A bench instrument needs a carrier for its 230 V mains parts, which also closes the case's rear window round them. Measured from the middle of its lower outside edge (x across, z up), it takes a C14 inlet at (-13, 28) with a 27.1 × 31.1 mm body and M3 screws 36 mm apart, a snap-in switch for a 13 × 19.2 mm opening at (27, 28), and an M4 earth stud; the window is 78 mm wide from z = 7 to 48, two 8 mm bosses with 3.4 mm holes support the part 14 mm inward at x = ±30, and three case ribs can back its top edge between z = 47 and 52. Plugging in pushes the inlet with up to 100 N, and 2,000 are needed a year.

The mains parts need a stiff wall that can be earthed, so this is 1.5 mm galvanised sheet, laser cut and bent once. Its bare zinc gives the earth stud metal contact.

At 84 × 52 mm the wall overlaps the window by 3 mm at each side and 4 mm above, and its top reaches the case's ribs. Held there and at the foot, it sees 100 × 28 × 24 / 52 = 1,290 N mm when the plug goes in. Level with the inlet's screws only 84 − 27.5 − 13 − 2 × 3.4 = 36.7 mm of metal is left, so the stress is 6 × 1,290 / (36.7 × 1.5²) = 94 MPa, which mild steel bears.

The 20 mm foot covers both bosses completely. Every hole starts at least 9 mm from the bend, so bending doesn't distort it.

The model, in build123d:

```python
"""Rear plate. Origin at the outside corner of its foot; the wall's outer face is y = 0."""

from build123d import *

REAR_W = 84
REAR_T = 1.5
REAR_H = 52
REAR_FOOT = 20
REAR_SCREWS, INLET_AT, INLET_CUT, INLET_PITCH = [(-30, -14), (30, -14)], (-13, 28), (27.5, 31.5), 36
ROCKER_AT = (27, 28)
ROCKER_CUT = (13, 19.2)
STUD_AT = (13, 14)
UP = (Align.CENTER, Align.CENTER, Align.MIN)
DOWN = (Align.CENTER, Align.CENTER, Align.MAX)


def bore(d, h):
    """A plain hole from the place, h upward (downward, if negative)."""
    Cylinder(d / 2, abs(h), align=UP if h > 0 else DOWN, mode=Mode.SUBTRACT)


with BuildPart() as plate:
    with BuildSketch(Plane.YZ) as section:
        Polygon((0, 0), (0, REAR_H), (-REAR_T, REAR_H), (-REAR_T, REAR_T), (-REAR_FOOT, REAR_T), (-REAR_FOOT, 0), align=None)
        fillet(section.vertices().sort_by_distance((-REAR_T, REAR_T, 0))[0], REAR_T)
        fillet(section.vertices().sort_by_distance((0, 0, 0))[0], 2 * REAR_T)
    extrude(amount=REAR_W / 2, both=True)
    with BuildSketch(Plane.XZ):
        with Locations(INLET_AT):
            Rectangle(*INLET_CUT)
            with GridLocations(INLET_PITCH, 0, 2, 1):
                Circle(3.4 / 2)
        with Locations(ROCKER_AT):
            Rectangle(*ROCKER_CUT)
        with Locations(STUD_AT):
            Circle(4 / 2)
    extrude(amount=REAR_T, mode=Mode.SUBTRACT)
    with Locations(*REAR_SCREWS):
        bore(3.4, REAR_T)

result = plate.part
```
